- Backs the upright edge of a service opening in a 2 mm body skin, and receives the cover's side screws.
- Datum: the opening's rear edge at mid-height, on the skin's inner face.
- Three M4 x 6 screws, 18 forward of the edge, at heights 0 and ±248; the cover is 2 thick.
- The skin's corner starts to curve 25 forward of the edge.
- Horizontal straps behind the opening's top and bottom edges end at heights ±278.
- Sensor leads run 14 inward of the skin.
- The cover comes off at every service, often by hurried hands.
- Left and right sides, so 400 a year.

Two millimetres of skin would give an M4 screw fewer than three threads, and this cover comes off often. The post is therefore 4 mm DC01, which gives more than five. It stays 10 mm clear of the sensor leads.

It is a flat strip, 35 x 556 mm. In front it stops where the skin's corner begins to curve, so it needs no bend. Behind, it reaches 10 mm past the opening's edge. That lap is too narrow for spot welds, which need about 18 mm in 2 mm skin, so TIG stitches along the post's rear edge hold it to the skin's inner face. Its ends meet the two straps, so the opening is backed all round.

The three M4 threads are tapped in the laser-cut blank, 7 mm from the front edge. They are symmetrical about the middle, so one piece turned over fits the other side.

The part in OpenSCAD (millimetres):

```openscad
// Cover post.
//
// x runs rearward, y outward and z up; the brief's datum lies at (128, 398, 493).

$fn = 96;

WIDTH = 856;
BUMPER_T = 28;
BODY_X = BUMPER_T;
HALF = WIDTH / 2 - BUMPER_T;
CORNER_R = 75;
SKIN = 2;
TAPPED = 4;
DOOR_X = 128;
DOOR_Z = [185, 801];
DOOR_MID = (DOOR_Z[0] + DOOR_Z[1]) / 2;
DOOR_SIDE_HOLES = [for (k = [-1:1]) [110, DOOR_MID + k * 248]];
MAST_Y = HALF - SKIN;
eps = 0.01;

// A box over three spans.
module block(x, y, z) {
    translate([x[0], y[0], z[0]])
        cube([x[1] - x[0], y[1] - y[0], z[1] - z[0]]);
}

// Holes through a plate whose outer face lies at y; the points are [x, z].
module drill(y, points, d, depth) {
    for (p = points)
        translate([p[0], y + eps, p[1]])
            rotate([90, 0, 0])
                cylinder(d = d, h = depth + 2 * eps);
}

STRAP_TOP = DOOR_Z[0] + 30;

// backs the service cover's side
module post() {
    difference() {
        block([BODY_X + CORNER_R, DOOR_X + 10],
              [MAST_Y - TAPPED, MAST_Y],
              [STRAP_TOP, 2 * DOOR_MID - STRAP_TOP]);
        drill(MAST_Y, DOOR_SIDE_HOLES, 4, TAPPED);
    }
}

post();
```
